A quadcopter's nose camera needs a support on its right-hand side that can be pushed up and down by hand and then stays put. It mounts on a knurled aluminium post, 6 mm across and 32 mm long between two plates; the post's axis is the datum and stands 14.25 mm to the right of the camera's centreline. The camera is 19 mm wide, weighs 10 g, has M2 screws in its sides, and wants 20 mm between its supports, with its screws 5 to 12 mm aft of the post. At least 10 mm of height adjustment is needed. At 8 g this side carries about 0.4 N. Plan on 1,000 a year.

Grip without a clamp screw is the main question. A sleeve 9 mm across and 15 mm long has a 5.85 mm bore, 0.15 mm under the post, and a 1 mm slit along its aft side lets it spring open. In PETG the 1.6 mm wall then bends at about 9 MPa, well inside what the material holds. On a 32 mm post the sleeve can travel 17 mm.

The ear is 2.4 mm thick, with its inner face 4.25 mm from the post's axis. That leaves 10 mm to the camera's centreline, half of the 20 mm gap. The sleeve stands 0.25 mm proud of that face and still clears the camera. A 2.2 mm wide slot lets the M2 screw shift 4.8 mm fore and aft, but a 3.5 mm head lies flat only over the rear 3.9 mm of that, 7.2 to 11.1 mm aft of the post's axis; further forward it rides on the blend. A round hole 5.1 mm lower, as flown, offers a second height. A 1 mm blend joins ear and sleeve.

It is printed standing on one end, where ear and sleeve lie flush. The layers then run round the sleeve, in line with its bending stress.

The model, in FreeCAD:

```python
"""Right camera bracket.

The origin is on the post's axis at the sleeve's upper end as flown; x points to the nose, y to the right and z down.
"""

import math

import FreeCAD as App
import Part
from FreeCAD import Vector

NOSE_POST = (61.5, 14.25)
M2_CLEAR = 2.2
LEAD_IN = 0.3  # chamfer at both ends of the bore
CAMERA_GAP = 20  # 19 mm micro camera with M2 side screws
STANDOFF_D = 6
SLIT_W = 1
SLEEVE_GRIP = 0.15
SLEEVE_D, SLEEVE_H = 9, 15
SLEEVE_SLIT_ANGLE = 168  # aft, beside the ear
EAR_T, EAR_BLEND = 2.4, 1
EAR = [(0, SLEEVE_H), (-10, SLEEVE_H), (-14.2, 10.5), (-14.2, 4), (-11.5, 1.2), (0, 0)]
EAR_SLOT, EAR_SLOT_TRAVEL = (-8.7, 6.3), 4.8
EAR_HOLE = (-9.2, 11.4)

outer_face = CAMERA_GAP / 2 + EAR_T - NOSE_POST[1]
bore = (STANDOFF_D - SLEEVE_GRIP) / 2

# the ear
through = Vector(0, -EAR_T, 0)
outline = Part.makePolygon([Vector(x, outer_face, z) for x, z in EAR + EAR[:1]])
ear = Part.Face(outline).extrude(through)

r = M2_CLEAR / 2
x0, x1 = EAR_SLOT[0] - EAR_SLOT_TRAVEL / 2, EAR_SLOT[0] + EAR_SLOT_TRAVEL / 2
z = EAR_SLOT[1]
a, b = Vector(x0, outer_face, z - r), Vector(x1, outer_face, z - r)
c, d = Vector(x1, outer_face, z + r), Vector(x0, outer_face, z + r)
slot = Part.Wire([
    Part.LineSegment(a, b).toShape(),
    Part.Arc(b, Vector(x1 + r, outer_face, z), c).toShape(),
    Part.LineSegment(c, d).toShape(),
    Part.Arc(d, Vector(x0 - r, outer_face, z), a).toShape(),
])
ear = ear.cut(Part.Face(slot).extrude(through))
ear = ear.cut(Part.makeCylinder(r, EAR_T, Vector(EAR_HOLE[0], outer_face, EAR_HOLE[1]), Vector(0, -1, 0)))

bracket = ear.fuse(Part.makeCylinder(SLEEVE_D / 2, SLEEVE_H)).removeSplitter()

# blend between the ear's outer face and the sleeve
corner_x = -math.sqrt((SLEEVE_D / 2) ** 2 - outer_face ** 2)
corner = [
    e for e in bracket.Edges
    if abs(e.CenterOfMass.x - corner_x) < 0.01 and abs(e.CenterOfMass.y - outer_face) < 0.01
]
bracket = bracket.makeFillet(EAR_BLEND, corner)

bracket = bracket.cut(Part.makeCylinder(bore, SLEEVE_H))
bracket = bracket.cut(Part.makeCone(bore + LEAD_IN, bore, LEAD_IN))
bracket = bracket.cut(Part.makeCone(bore, bore + LEAD_IN, LEAD_IN, Vector(0, 0, SLEEVE_H - LEAD_IN)))

slit = Part.makeBox(SLEEVE_D, SLIT_W, SLEEVE_H, Vector(0, -SLIT_W / 2, 0))
slit.rotate(Vector(0, 0, 0), Vector(0, 0, 1), SLEEVE_SLIT_ANGLE)

result = bracket.cut(slit).removeSplitter()
Part.show(result)
```
